We need the magnetic core of the stator in a small three-phase torque motor, wound in delta, 5,000 a year. It is bonded with retaining adhesive in a 76 mm H7 housing bore, and surrounds a 46.6 mm rotor with a radial gap of 0.3 mm; the rotor's magnets are 15 mm long and should stand 1 mm past the core at each end. It carries 24 evenly spaced coils, each round a tooth with a peak flux of 48 µWb that alternates at up to 1,060 Hz. Every slot must hold 152 enamelled wires, 0.535 mm thick, fed in singly from the bore after all slot surfaces have had a 0.15 mm coating, and the reaction to 2.7 N m passes out through the bond.

At 1,060 Hz, eddy loss decides the material: 0.2 mm sheets of NO20 electrical steel. Over 60 sheets a core, at 5,000 cores, pay for a stamping die. The sheets are stacked on a mandrel and bonded by their own varnish.

The gap sets the bore at 47.2 mm, and the magnets set the stack at 13 mm. The outside is 75.95 mm, which leaves room for adhesive. At 2.7 N m the bond carries only about 0.02 MPa.

Teeth 2.4 mm wide carry 48 µWb at about 1.6 T, as varnish takes some 5% of the stack. Straight flanks leave the slot widest at the yoke, where most wire goes. Tips 4.3 mm wide hold the wire in and leave a mouth of 1.9 mm, about 1.6 mm when coated, so single wires pass. Slot corners have a 0.6 mm radius so that the coating doesn't thin there. Four outer grooves align the sheets and lie behind teeth, where they don't cut into the 2.7 mm yoke between them.

The part in CadQuery (millimetres):

```python
"""Stator core."""

import math
import cadquery as cq

HOUSING_BORE = 76  # H7 (ISO 286); the core is bonded in it
GLUE_PLAY = 0.05  # the die holds +-0.03, so 0.02 at least is left
CORE_D = HOUSING_BORE - GLUE_PLAY
CORE_BORE = 47.2
STACK = 13
SLOTS = 24
SLOT_PITCH = 360 / SLOTS
SLOT_FLOOR_D = 70.6
TOOTH_W, SLOT_CORNER = 2.4, 0.6
TIP_W, TIP_EDGE, TIP_CORNER = 4.3, 0.4, 0.15
TIP_ROOT = 1.2  # deep enough not to saturate, which keeps the third harmonic out of the delta
GROOVES, GROOVE_D, GROOVE_DEPTH = 4, 3, 1.4  # they align the sheets; a 3 mm ISO 2338 pin in one may key the core
FIRST_GROOVE = 3 * SLOT_PITCH  # the grooves lie behind teeth


def corners(body, r):
    def at_radius(edge):
        c = edge.Center()
        return abs(math.hypot(c.x, c.y) - r) < 0.01

    return body.edges("|Z").filter(at_radius)


def lamination():
    """The stack without its grooves: yoke, teeth and tips."""
    bore, floor = CORE_BORE / 2, SLOT_FLOOR_D / 2
    tip_x = math.sqrt(bore**2 - (TIP_W / 2) ** 2)
    flank = [(tip_x, TIP_W / 2), (bore + TIP_EDGE, TIP_W / 2), (bore + TIP_ROOT, TOOTH_W / 2), (floor + 1, TOOTH_W / 2)]
    bottom = cq.Workplane("XY", origin=(0, 0, -STACK / 2))
    yoke = (
        bottom.transformed(rotate=(0, 0, FIRST_GROOVE))
        .circle(CORE_D / 2)
        .circle(floor)
        .extrude(STACK)
    )
    tooth = (
        bottom.polyline([(x, -y) for x, y in flank] + flank[::-1])
        .threePointArc((bore, 0), (tip_x, -TIP_W / 2))
        .close()
        .extrude(STACK)
        .val()
    )
    teeth = cq.Workplane("XY").polarArray(0, 0, 360, SLOTS).eachpoint(lambda loc: tooth.moved(loc))
    return corners(yoke.union(teeth), floor).fillet(SLOT_CORNER)


core = corners(lamination(), CORE_BORE / 2).fillet(TIP_CORNER)

grooves = (
    cq.Workplane("XY", origin=(0, 0, -STACK / 2))
    .polarArray(CORE_D / 2 - GROOVE_DEPTH + GROOVE_D / 2, FIRST_GROOVE, 360, GROOVES)
    .circle(GROOVE_D / 2)
    .extrude(STACK)
)

result = core.cut(grooves)
```
